A 24 V brake coil sits in a ring-shaped pocket in a steel body and must be insulated from it. The pocket is 71 mm inside, 100 mm outside and 20 mm deep, with sharp corners at its floor. The coil is wound separately, with 620 turns of 0.5 mm wire that need about 210 mm² of section. It is dropped in from the open side and potted.

Its two leads leave outward through a 5 mm radial hole in the steel, centred 6 mm below the open face. An armature closes against that face, so nothing may stand above it. The coil takes 39 W and runs hot; 4,000 brakes a year.

Every tenth of wall takes room from copper, so this is a thin moulding: 1.1 mm walls in PPS-GF40, which flows into thin sections and stands the coil's heat. With 0.1 mm of play to the steel and 0.2 mm of draft, 11.7 x 18.4 mm is left inside, or 215 mm².

The cup is 19.5 mm high and stands on the pocket's floor, so its rim stays 0.5 mm below the armature's face. Its outer corners are rounded by 1.2 mm and keep clear of the pocket's sharp ones.

The leads are already on the coil when it goes in, and must first be threaded through the steel's hole from inside the pocket. With a closed hole in the cup as well, they would be pinched between coil and wall as the coil goes down. A slit from the rim gives them a way down beside it instead. It narrows from 6.2 to 5 mm and ends 0.5 mm past the far side of the steel's hole. Being open at the rim, it also needs no slide in the mould.

The model, in FreeCAD:

```python
"""Coil cup. Insulates the brake coil from its pocket; open toward the armature, with a slit for the leads.

z = 0 is the cup's rim, 0.5 mm below the steel's open face; z runs toward the pocket's floor.
"""

import math
import FreeCAD as App
import Part
from FreeCAD import Vector

COIL_POCKET = (71, 100, 20)  # inside, outside, depth
CUP_WALL, CUP_PLAY = 1.1, 0.1
LEAD_HOLE = 5
LEAD_HOLE_FROM = 6


def outline(corners, y=0):
    """A face through corners (x, z), each sharp or rounded."""
    points = [Vector(c[0], y, c[1]) for c in corners]
    edges, starts, ends = [], [], []
    for i, c in enumerate(corners):
        p = points[i]
        if len(c) < 3:
            starts.append(p)
            ends.append(p)
            continue
        r = c[2]
        u = (points[i - 1] - p).normalize()
        v = (points[(i + 1) % len(points)] - p).normalize()
        half = u.getAngle(v) / 2
        starts.append(p + u * (r / math.tan(half)))
        ends.append(p + v * (r / math.tan(half)))
    for i, c in enumerate(corners):
        edges.append(Part.LineSegment(ends[i - 1], starts[i]).toShape())
        if len(c) > 2:
            p, r = points[i], c[2]
            middle = (starts[i] + ends[i]) * 0.5 - p
            half = (starts[i] - p).getAngle(middle)
            top = p + middle.normalize() * (r / math.sin(half) - r)
            edges.append(Part.Arc(starts[i], top, ends[i]).toShape())
    return Part.Face(Part.Wire(edges))


CUP_IN, CUP_OUT, CUP_H = COIL_POCKET[0] / 2 + CUP_PLAY, COIL_POCKET[1] / 2 - CUP_PLAY, COIL_POCKET[2] - 0.5
CUP_DRAFT = 0.2


def cup_slit():
    w = LEAD_HOLE / 2
    profile = outline([(-w - 0.6, 0), (w + 0.6, 0), (w, LEAD_HOLE_FROM + w, 1.5), (-w, LEAD_HOLE_FROM + w, 1.5)], CUP_OUT + 1)
    return profile.extrude(Vector(0, -4, 0))


floor, a = CUP_H - CUP_WALL, CUP_DRAFT
section = outline([
    (CUP_IN, 0),
    (CUP_IN + a, CUP_H, 1.2),
    (CUP_OUT - a, CUP_H, 1.2),
    (CUP_OUT, 0),
    (CUP_OUT - CUP_WALL, 0),
    (CUP_OUT - CUP_WALL - a, floor, 0.6),
    (CUP_IN + CUP_WALL + a, floor, 0.6),
    (CUP_IN + CUP_WALL, 0),
])
cup = section.revolve(Vector(0, 0, 0), Vector(0, 0, 1), 360)
cup = cup.cut(cup_slit())

result = cup
Part.show(result)
```
